A gearbox has to hang on the side of a pulley block, in line with the pulley. Design the piece between them, 500 a year.

Datum is the block's side face, with z outward along the pulley's axis. The block offers a 48 mm pilot, 3 mm deep, and four M5 threads 12 mm deep, spaced 55 mm along the beam and 20 mm in height. The gearbox's face is at z = 24. It has a 60 mm spigot 3 mm long, and four 6.6 mm holes on a 115 mm circle at 45°, in a flange 10 mm thick. A 40 mm coupling turns inside, up to z = 20. The load is 20 N·m of reaction torque plus about 5 kg of overhanging drive. The axis lies 26 mm above the machine bed's surface; up to 25 mm below that surface is free here.

The two screw patterns differ, so each joint gets its own screws. A square plate in 6061-T6, milled on both sides and anodised, fills the 24 mm. It is 100 mm wide, because the 115 mm circle puts screws 40.7 mm from each centre line, and its lower edge hangs 24 mm below the bed's surface.

A 47.92 mm spigot, 2.5 mm long, centres it in the block without bottoming. A 60 mm recess, 3.5 mm deep, does the same for the gearbox. The 42 mm bore leaves 1 mm round the coupling.

Four M5 screws sit in counterbores with 10 mm of metal under their heads, so they lie below the gearbox's face. They are 29.3 mm from the axis, and 20 N·m puts 20 / (4 × 0.0293) = 171 N across each, which friction holds. The four M6 holes are tapped right through, and the gearbox is bolted on from its own side.

The part in CadQuery (millimetres):

```python
"""Adapter flange."""

import cadquery as cq

EDGE = 0.5  # lead-in chamfer
MILLED_PLAY = 0.08
CLEAR = {2: 2.4, 4: 4.5, 5: 5.5, 6: 6.6}  # clearance holes, ISO 273
COUNTERBORE = {4: 7.5, 5: 9.5, 6: 11}
PILOT_D = 48
FLANGE_HOLES = (55, 20)
FLANGE_W, FLANGE_CORNER, FLANGE_T = 100, 6, 24
GEARBOX_PCD = 115
RECESS_L = 3.5
FLANGE_BORE, FLANGE_SPIGOT_L, FLANGE_GRIP, OUTPUT_SPIGOT = 42, 2.5, 10, 60

spigot = (
    cq.Workplane("XY")
    .circle((PILOT_D - MILLED_PLAY) / 2)
    .extrude(-FLANGE_SPIGOT_L)
    .faces("<Z")
    .edges()
    .chamfer(EDGE)
)

bore_r, recess_r = FLANGE_BORE / 2, OUTPUT_SPIGOT / 2
recess_z = FLANGE_T - RECESS_L
bore = (
    cq.Workplane("XZ")
    .polyline([
        (0, -FLANGE_SPIGOT_L),
        (bore_r + EDGE, -FLANGE_SPIGOT_L),
        (bore_r, EDGE - FLANGE_SPIGOT_L),
        (bore_r, recess_z - EDGE),
        (bore_r + EDGE, recess_z),
        (recess_r, recess_z),
        (recess_r, FLANGE_T - EDGE),
        (recess_r + EDGE, FLANGE_T),
        (0, FLANGE_T),
    ])
    .close()
    .revolve(360, (0, 0, 0), (0, 1, 0))
)

flange = (
    cq.Workplane("XY")
    .rect(FLANGE_W, FLANGE_W)
    .extrude(FLANGE_T)
    .edges("|Z")
    .chamfer(FLANGE_CORNER)
    .union(spigot)
    .cut(bore)
)
flange = (
    flange.faces(">Z")
    .workplane(origin=(0, 0, FLANGE_T))
    .rarray(FLANGE_HOLES[1], FLANGE_HOLES[0], 2, 2)
    .cboreHole(CLEAR[5], COUNTERBORE[5], FLANGE_T - FLANGE_GRIP)
)
flange = (
    flange.faces(">Z")
    .workplane(origin=(0, 0, FLANGE_T))
    .polarArray(GEARBOX_PCD / 2, 45, 360, 4)
    .hole(6)
)

result = flange
```
